Operators watch and reach a laboratory robot through doors on three sides of its cabinet, and this is the door leaf. It hangs in an opening 800 mm wide and 1,166 high. From the opening's lower edge and its middle, three hinges are fixed by M6 screws 352 mm to the left at heights of 113, 769 and 880 mm, under discs 40 mm across; their arms pass through the leaf's edge. Two 10 N magnetic catches take M6 screws 349 mm to the right at 137 and 992 mm. A snap-in grip of 30 x 104 mm with round ends sits 338 mm to the right at 496 mm. The actuator of the safety switch that stops the robot when the door opens, 28 mm wide and 40 high, is glued behind the sheet 374 mm to the right at 513 mm. A clear pane of about 4 kg is bonded behind, and the view should be as large as possible. The room has solvent vapour and frequent wiping. That makes 120 leaves a year.

The window takes most of the sheet, so the rim has to give the stiffness. All four edges of the 1.5 mm steel are folded back 21 mm, which makes a shallow pan of 794 x 1,161 mm, with 3 mm at each side of the opening. It weighs about 5.4 kg.

The window is 677 mm wide and 803 high. On the catch side it runs to within 35 mm of the edge, which would leave no metal for the grip or the upper catch. Two tabs therefore reach into the window there, and leave about 18 mm of sheet beside the grip. The switch's actuator sits on the rim beside the grip, and the grip's tab keeps the pane's edge clear of it. The lower catch is below the window and needs none.

Three notches, each 19 mm high, let the hinge arms swing through the folded edge. Window corners have 8 mm radii.

DC01 folds cleanly and costs less than stainless; powder coating protects it. Laser and press brake need no tooling at this number.

The part in CadQuery (millimetres):

```python
"""Upper door, seen from inside as it lies on its outer face, z = 0.
x = 0 is the opening's middle, with the hinges toward +x; y is the height above the floor, and the opening's lower edge is at y = 742."""

import cadquery as cq

DOOR_W = 794
DOOR_DEEP = 21
DOOR_T = 1.5
UPPER_Z = (744, 1905)
WINDOW_X, WINDOW_Z = (-315, 362), (975, 1778)
TAB_X, TOP_TAB_Z, GRIP_TAB_Z = 305, 1697, (1160, 1326)
DISC_X = -352
UPPER_HINGES = (855, 1511, 1622)
BUTTON_X = 349
BUTTON_Z = (879, 1734)
GRIP_X = 338
GRIP_W = 30
GRIP_H = 104
UPPER_GRIP_Z = 1238
UPPER_GRIP_ROUND = 14
M6_CLEARANCE = 6.6


def inside(points):
    return [(-x, y) for x, y in points]


def channel(plane, origin, ends, length):
    """A sheet on z = 0 with two opposite edges folded up, each with an inside radius of DOOR_T."""
    t = DOOR_T
    low, high = ends
    return (
        cq.Workplane(plane, origin=origin)
        .moveTo(low + 2 * t, 0)
        .lineTo(high - 2 * t, 0)
        .tangentArcPoint((2 * t, 2 * t))
        .lineTo(high, DOOR_DEEP)
        .lineTo(high - t, DOOR_DEEP)
        .lineTo(high - t, 2 * t)
        .tangentArcPoint((-t, -t))
        .lineTo(low + 2 * t, t)
        .tangentArcPoint((-t, t))
        .lineTo(low + t, DOOR_DEEP)
        .lineTo(low, DOOR_DEEP)
        .lineTo(low, 2 * t)
        .tangentArcPoint((2 * t, -2 * t))
        .close()
        .extrude(length)
    )


# the folds stop short of the corners
fold = 2 * DOOR_T
sides = channel("XZ", (0, UPPER_Z[0] + fold, 0), (-DOOR_W / 2, DOOR_W / 2), -(UPPER_Z[1] - UPPER_Z[0] - 2 * fold))
top_and_bottom = channel("YZ", (-DOOR_W / 2 + fold, 0, 0), UPPER_Z, DOOR_W - 2 * fold)
door = sides.union(top_and_bottom)

for z in UPPER_HINGES:  # the hinge's arm swings through the edge
    door = door.cut(
        cq.Workplane(origin=(DOOR_W / 2 - 3 * DOOR_T, z - 18, 0))
        .box(3 * DOOR_T, 19, DOOR_DEEP, centered=False)
    )

(left, right), (sill, top) = WINDOW_X, WINDOW_Z
window = (
    cq.Workplane()
    .polyline(inside([
        (left, sill), (right, sill),
        (right, GRIP_TAB_Z[0]), (TAB_X, GRIP_TAB_Z[0]), (TAB_X, GRIP_TAB_Z[1]), (right, GRIP_TAB_Z[1]),
        (right, TOP_TAB_Z), (TAB_X, TOP_TAB_Z), (TAB_X, top), (left, top),
    ]))
    .close()
    .extrude(DOOR_T)
    .edges("|Z")
    .fillet(8)
)

screw_holes = (
    cq.Workplane()
    .pushPoints(inside([(DISC_X, z) for z in UPPER_HINGES] + [(BUTTON_X, z) for z in BUTTON_Z]))
    .circle(M6_CLEARANCE / 2)
    .extrude(DOOR_T)
)

grip_opening = (
    cq.Workplane(origin=(-GRIP_X, UPPER_GRIP_Z, 0))
    .rect(GRIP_W + 0.4, GRIP_H + 0.4)
    .extrude(DOOR_T)
    .edges("|Z")
    .fillet(UPPER_GRIP_ROUND + 0.2)
)

result = door.cut(window).cut(screw_holes).cut(grip_opening)
```
